A drone's camera bar swivels on a carriage to look in any direction. Leads pass through its axis, so the turn must end, but only at 365° or more. A fixed stop can't allow that; this part between carriage and bar makes it possible.

Heights are measured from the carriage's shoulder, on the swivel axis.

- Carriage: shoulder 19.6 mm across; above it a neck of 18.4 mm, 1.7 mm high. A notch 55° wide is cut through the neck down to the shoulder.
- Bar: a lug 15° wide, between radii 8.4 and 10.25 mm, with its underside at 2.0 mm. The bar's floor is at 3.2 mm.
- Inside the neck turns a motor 15 mm across.
- Everything passes through a 21.2 mm hole when the bar is lowered.
- The motor gives 8 mN·m at most, and 180°/s.
- One for each drone: 20,000 a year.

The lug should push this part along the notch before both come to rest. So it is a ring that turns freely on the neck, with one tab that stands in the notch and in the lug's path.

The tab's width sets the turn. The bar turns 360 − 15 − tab before it meets the tab again, and the tab then moves 55 − tab. The total is 400° less twice the tab, so 15° gives 370°.

The ring is 18.7 mm inside, with 0.3 mm of play on the neck, and 20.5 mm outside, which passes the hole. It is 1.7 mm high and stays 0.3 mm under the lug. The tab rises to 2.9 mm, so the lug meets 0.9 mm of it. Its inner face, at radius 8.4 mm, clears the motor by 0.9 mm.

The motor's push is only 8 / 9.3 = 0.9 N. Moulded acetal carries it and slides without grease.

The model, in CadQuery:

```python
"""Stop ring. Z runs up the swivel axis, and the carriage's shoulder lies at Z = 53."""

import cadquery as cq

ROTOR_TOP = 56.2
COLUMN_Z = (32, 54.7)
RING = (18.7, 20.5, 53)
RING_PLAY = 0.3
STOP_W = 15
TORQUE_D = 15

STOP_RADII = (TORQUE_D / 2 + 0.9, RING[1] / 2)


def sector(middle, wide, radii, z):
    """A part of a ring about Z, so many degrees wide."""
    return (
        cq.Workplane("XZ")
        .polyline([(radii[0], z[0]), (radii[1], z[0]), (radii[1], z[1]), (radii[0], z[1])])
        .close()
        .revolve(wide, (0, 0), (0, 1))
        .rotate((0, 0, 0), (0, 0, 1), middle - wide / 2)
    )


bore, outside, low = RING
# the bar's lug drags its tab along the carriage's notch, so the bar stops at more than a turn
ring = (
    cq.Workplane("XY", origin=(0, 0, low))
    .circle(outside / 2)
    .circle(bore / 2)
    .extrude(COLUMN_Z[1] - low)
    .union(sector(90, STOP_W, STOP_RADII, (low, ROTOR_TOP - RING_PLAY)))
)

result = ring
```
